Lower half of a toy quadcopter's slide-in battery pack. It holds the cell, latches in the craft and releases by finger. Datum: the bay's end stop is x = 0, its rails z = 0; mm.

- Bay: 19.8 wide; ceiling z 10.2.
- Belly: outside at z −1.6 in the middle, curving up to the sides at R 415; notch 12.0 wide from x 54.1, 19.8 wide from x 60.2. Finish flush there and with the tail face, x 67.4, leaning 1°.
- Catch: ridge in the belly, upright face at x 51.0, top z −0.2, floor z −0.8.
- Contents: pouch 38 × 17 × 7 (up to 0.5 longer and wider), protection board 12 × 4.5 × 1.4, socket 6.4 × 4 × 3 with a 5 wide nose, foam cushion 13 × 5 × 2 on the pouch's tail end, squeezed to 1.45. Craft's pins enter at z 7.4, pushing 5 N.
- Lid: underside z 9.3, ends at x 66.3; hooks 3 wide at x 3.0, 50.2 and 58.0, both sides, barb tops z 2.6.
- The pouch must not be reachable from below.
- 200,000 a year.

The latch has to flex at every battery change, so the tray is PP, moulded with the latch in one piece. Walls are 0.75 mm and the width 19.4 mm, which leaves 0.2 mm a side in the bay. The nose is bevelled underneath as a lead-in.

The tail end drops into the belly's notch as a flush heel. Slits of 0.4 mm free a tongue 6.1 mm wide there, with a dished pad and grip studs for the finger. Its barb must rise 0.5 mm to clear the ridge. When the pack slides in, the ridge lifts the barb itself: over 8.9 mm of tongue, 1.15 mm thick at the root, that is about 1.5 × 1.15 × 0.5 / 8.9² = 1.1% strain. A finger presses on the studs, only 2.9 mm from the root, and the same rise then takes 3 × 1.15 × 0.5 / (2.9 × (3 × 8.9 − 2.9)) = 2.5%. That is still within the 3% or so that PP bears in repeated use.

A bulkhead separates the slits from the pouch, and the floor under the pouch is closed. Two front ribs stop the cell and back the protection board, so the 5 N from the pins goes into the tray. The socket floats by 0.2 mm in a notch to find its pins. Notches in the walls, open below, take the lid's hooks without slides.

The model, in FreeCAD:

```python
"""Battery tray, drawn in the craft's place: the bay's end stop lies at x = -23.2 and its rails at z = 14.3."""

import math
import FreeCAD as App
import Part
from FreeCAD import Vector

ROTOR_X, ROTOR_Y, CORNER_R = 22.2, 30.5, 22
HALF_L, HALF_W = ROTOR_X + CORNER_R, ROTOR_Y + CORNER_R
DEEP_DRAFT = 1.0
DRAFT = 0.6
RIM_Z = 25.1
CROWN_RISE = 9.1
CROWN_Z = RIM_Z + CROWN_RISE
BELLY_Z, BELLY_R, BELLY_T = 12.7, 415, 0.8
PACK_W = 19.4
PACK_TOP_Z = 24.3
HEEL_X, HEEL_STEP_X, HEEL_NARROW_W, HEEL_ROUND, HEEL_T = 31.1, 37.2, 11.6, 1.2, 1.45
LATCH_W, LATCH_GAP, LATCH_ROOT_X, LATCH_DISH_W, LATCH_DISH_L, LATCH_DISH = 6.1, 0.4, 36.4, 9.6, 6.6, 0.3
GRIP_D, GRIP_PITCH = 0.8, 1.4
PACK_X, PACK_Z, PACK_T, PACK_CHAMFER = -23.2, 14.3, 0.75, 0.7
LID_T = 0.7
HOOK_XS = (-20.2, 27, 34.8)
HOOK_W = 3
HOOK_Z = 16.9
HOOK_PLAY = 0.05
CATCH_X = 27.8
CATCH_L = 1.7
CATCH_PLAY = 0.3
CELL_L = 38
CELL_H = 7
CUSHION_GAP = 1.45
GUARD_T = 1.4
GUARD_W = 12
POLE_ROOM = 1.55
SOCKET_L, SOCKET_W, SOCKET_H, SOCKET_NOSE_W, SOCKET_FLOAT = 4, 6.4, 3, 5, 0.2
PIN_Z = 21.7
SIDES = (-1, 1)


def tan(degrees):
    return math.tan(math.radians(degrees))


def belly_z(y):
    return BELLY_Z + BELLY_R - math.sqrt(BELLY_R**2 - y**2)


def both_sides(x, y):
    return [(x, side * y) for side in SIDES]


LID_Z = PACK_TOP_Z - LID_T


def outline(corners, z):
    """A closed wire at height z through square corners, each given as (x, y, radius)."""
    points = [Vector(x, y, z) for x, y, radius in corners]
    arcs, ends = [], []
    for i, point in enumerate(points):
        radius = corners[i][2]
        if radius == 0:
            arcs.append(None)
            ends.append((point, point))
            continue
        u = (points[i - 1] - point).normalize()
        v = (points[(i + 1) % len(points)] - point).normalize()
        start, end = point + u * radius, point + v * radius
        middle = point + (u + v) * (radius * (1 - math.sqrt(0.5)))
        arcs.append(Part.Arc(start, middle, end).toShape())
        ends.append((start, end))
    edges = []
    for i, arc in enumerate(arcs):
        if arc is not None:
            edges.append(arc)
        edges.append(Part.LineSegment(ends[i][1], ends[(i + 1) % len(ends)][0]).toShape())
    return Part.Wire(edges)


def symmetric(half):
    """The corners of one side, followed by their mirror images across the x axis."""
    return half + [(x, -y, radius) for x, y, radius in reversed(half)]


def drafted(plan, root_z, tip_z, angle=DRAFT):
    """The plan as a prism that narrows by the draft from its root to its tip, upward or downward."""
    x0, x1, y0, y1, radius = plan
    wires = []
    for z in (root_z, tip_z):
        inset = abs(z - root_z) * tan(angle)
        r = radius - inset if radius else 0
        corners = [
            (x0 + inset, y1 - inset, r),
            (x1 - inset, y1 - inset, 0),
            (x1 - inset, y0 + inset, 0),
            (x0 + inset, y0 + inset, r),
        ]
        wires.append(outline(corners, z))
    return Part.makeLoft(wires, True, True)


def prism(corners, low_z, high_z):
    return Part.Face(outline(corners, low_z)).extrude(Vector(0, 0, high_z - low_z))


def side_prism(points, from_y, to_y):
    """A polygon of (x, z) points, extruded across the tray."""
    corners = [Vector(x, from_y, z) for x, z in points]
    return Part.Face(Part.makePolygon(corners + corners[:1])).extrude(Vector(0, to_y - from_y, 0))


def patch(length, width, x, y):
    return x - length / 2, x + length / 2, y - width / 2, y + width / 2, 0


def under_belly():
    """All that lies under the belly's arc."""
    reach = HALF_W + 20
    left, right = Vector(-reach, -reach, belly_z(reach)), Vector(-reach, reach, belly_z(reach))
    arc = Part.Arc(left, Vector(-reach, 0, BELLY_Z), right).toShape()
    rest = Part.makePolygon([right, Vector(-reach, reach, -20), Vector(-reach, -reach, -20), left])
    return Part.Face(Part.Wire([arc] + rest.Edges)).extrude(Vector(2 * reach, 0, 0))


def heel(grow=0, tail_x=HALF_L + 2):
    """The part of the battery that shows in the belly, open toward the tail."""
    front, step, narrow, wide = HEEL_X - grow, HEEL_STEP_X - grow, HEEL_NARROW_W / 2 + grow, PACK_W / 2 + grow
    outer = max(HEEL_ROUND + grow, 0.3)
    return symmetric([(front, narrow, outer), (step, narrow, HEEL_ROUND - grow), (step, wide, outer), (tail_x, wide, 0)])


def behind_tail():
    """All that lies behind the rim's leaning tail face."""
    foot, head = (HALF_L, BELLY_Z - 0.5), (HALF_L - (CROWN_Z - BELLY_Z + 0.5) * tan(DEEP_DRAFT), CROWN_Z)
    return side_prism([foot, (foot[0], 0), (HALF_L + 30, 0), (HALF_L + 30, CROWN_Z), head], -30, 30)


def pack_plan(inset=0, tail_x=HALF_L + 1):
    return PACK_X + inset, tail_x, inset - PACK_W / 2, PACK_W / 2 - inset, max(1.2 - inset, 0.3)


LID_END_X = HALF_L - 0.2 - PACK_T - 0.1
SOCKET_X = PACK_X + PACK_T
GUARD_X = SOCKET_X + SOCKET_L + GUARD_T / 2
CELL_X = GUARD_X + GUARD_T / 2 + POLE_ROOM + CELL_L / 2
CELL_END_X = CELL_X + CELL_L / 2
FLOOR_Z = PACK_Z + PACK_T
HOOK_Y = PACK_W / 2 - PACK_T - 0.15
BARB_X = CATCH_X - CATCH_PLAY
TONGUE_X = BARB_X - CATCH_L
CRADLE_Z = PIN_Z - SOCKET_H / 2 - SOCKET_FLOAT


def nose_bevel(inset, size):
    """The wedge that comes off the lower edge of the pack's nose, as its lead-in."""
    x, z = PACK_X + inset + 0.1, PACK_Z + inset
    return side_prism([(x - 1, z - 1), (x + size + 1, z - 1), (x - 1, z + size + 1)], -PACK_W, PACK_W)


def hook_places(y):
    return [place for x in HOOK_XS for place in both_sides(x, y)]


def hook_windows():
    """Notches in the tray's walls, open below, under whose tops the lid's barbs catch."""
    return [drafted(patch(HOOK_W + 0.3, 2, x, y), PACK_Z - 1, HOOK_Z + HOOK_PLAY) for x, y in hook_places(HOOK_Y + 0.9)]


def cell_stop(x, thick, from_y, to_y, top_z):
    """A rib across the tray, with a lead-in on both faces."""
    top = thick / 2 - (top_z - FLOOR_Z) * tan(DRAFT)
    bevel = thick / 4
    run, rise = thick / 2 - top, top_z - FLOOR_Z + 0.1
    part = bevel / math.hypot(run, rise)
    half = [(thick / 2, FLOOR_Z - 0.1), (top + run * part, top_z - rise * part), (top - bevel, top_z)]
    rib = side_prism([(x + dx, z) for dx, z in half] + [(x - dx, z) for dx, z in reversed(half)], from_y, to_y)
    return rib.common(drafted(patch(2 * thick, to_y - from_y, x, (from_y + to_y) / 2), FLOOR_Z - 0.2, top_z + 0.1))


def make_battery_tray():
    """The pack's lower half, shut under the cell. Its heel lies flush in the belly and carries the latch."""
    slits = symmetric([
        (TONGUE_X - 1, LATCH_W / 2 + 1, 0),
        (HEEL_X - 0.1, LATCH_W / 2 + 1, 0),
        (HEEL_X - 0.1, LATCH_W / 2 + LATCH_GAP, 0),
        (LATCH_ROOT_X, LATCH_W / 2 + LATCH_GAP, 0.15),
        (LATCH_ROOT_X, LATCH_W / 2, 0.15),
        (TONGUE_X, LATCH_W / 2, 0),
    ])

    room = drafted(pack_plan(PACK_T, LID_END_X), LID_Z, FLOOR_Z)
    room = room.cut(nose_bevel(PACK_T, PACK_CHAMFER * 0.6))
    room = room.fuse(prism(heel(-PACK_T - 0.2, LID_END_X - 0.15), BELLY_Z + HEEL_T, FLOOR_Z))

    tray = drafted(pack_plan(), LID_Z, PACK_Z)
    tray = tray.cut(nose_bevel(0, PACK_CHAMFER))
    tray = tray.fuse(prism(heel(-0.1), BELLY_Z - 1, PACK_Z))
    tray = tray.fuse(Part.makeBox(HALF_L + 1 - LID_END_X, PACK_W, LID_T, Vector(LID_END_X, -PACK_W / 2, LID_Z)))
    tray = tray.cut(under_belly())
    tray = tray.cut(behind_tail())
    tray = tray.cut(room)

    # Latch: a dished finger pad with grip studs, and a tongue with a ramped barb
    dish_z, dish_end = BELLY_Z + LATCH_DISH, HEEL_X + LATCH_DISH_L
    dish = symmetric([(dish_end - LATCH_DISH_L - 3, LATCH_DISH_W / 2, 1.5), (dish_end, LATCH_DISH_W / 2, 1.5)])
    tray = tray.cut(prism(dish, dish_z - 1, dish_z))
    studs = [
        Part.makeCylinder(GRIP_D / 2, LATCH_DISH - 0.05, Vector(HEEL_X + 1 + i * GRIP_PITCH, j * GRIP_PITCH, BELLY_Z + 0.05))
        for i in (0, 1, 2)
        for j in (-1, 0, 1)
    ]
    tray = tray.fuse(studs)
    barb_z = BELLY_Z + BELLY_T + 0.1
    barb = [(TONGUE_X, PACK_Z), (BARB_X - 0.4, barb_z), (BARB_X, barb_z), (BARB_X, PACK_Z)]
    tray = tray.fuse(side_prism(barb, -LATCH_W / 2, LATCH_W / 2)).removeSplitter()
    tray = tray.cut(prism(slits, BELLY_Z - 1, FLOOR_Z + 1))

    # A bulkhead walls the cell off from the latch's slits. Two ribs stop the cell in front, back the protection board, and take the push of the plug
    wall_y, rib_y = PACK_W / 2 - PACK_T / 2, GUARD_W / 2 - 0.7
    guard_back, cell_front = GUARD_X + GUARD_T / 2 + 0.05, CELL_X - CELL_L / 2
    tray = tray.fuse(cell_stop(CELL_END_X + CUSHION_GAP + PACK_T / 2, PACK_T + 0.05, -wall_y, wall_y, FLOOR_Z + CELL_H - 1))
    for side in SIDES:
        from_y, to_y = sorted((side * rib_y, side * wall_y))
        tray = tray.fuse(cell_stop((guard_back + cell_front) / 2, cell_front - guard_back, from_y, to_y, PIN_Z + 1))

    # The cradle and notch in which the socket floats, and the windows for the lid's hooks
    for x, y in both_sides(SOCKET_X + SOCKET_L / 2 - 0.3, SOCKET_W / 2 - 0.3):
        tray = tray.fuse(drafted(patch(SOCKET_L, PACK_T + 0.05, x, y), FLOOR_Z - 0.1, CRADLE_Z))
    notch_w = SOCKET_NOSE_W + SOCKET_FLOAT
    tray = tray.cut(Part.makeBox(3 * PACK_T, notch_w, PACK_TOP_Z - CRADLE_Z, Vector(PACK_X - 1.5 * PACK_T, -notch_w / 2, CRADLE_Z)))
    tray = tray.cut(hook_windows())
    return tray.removeSplitter()


result = make_battery_tray()
Part.show(result)
```
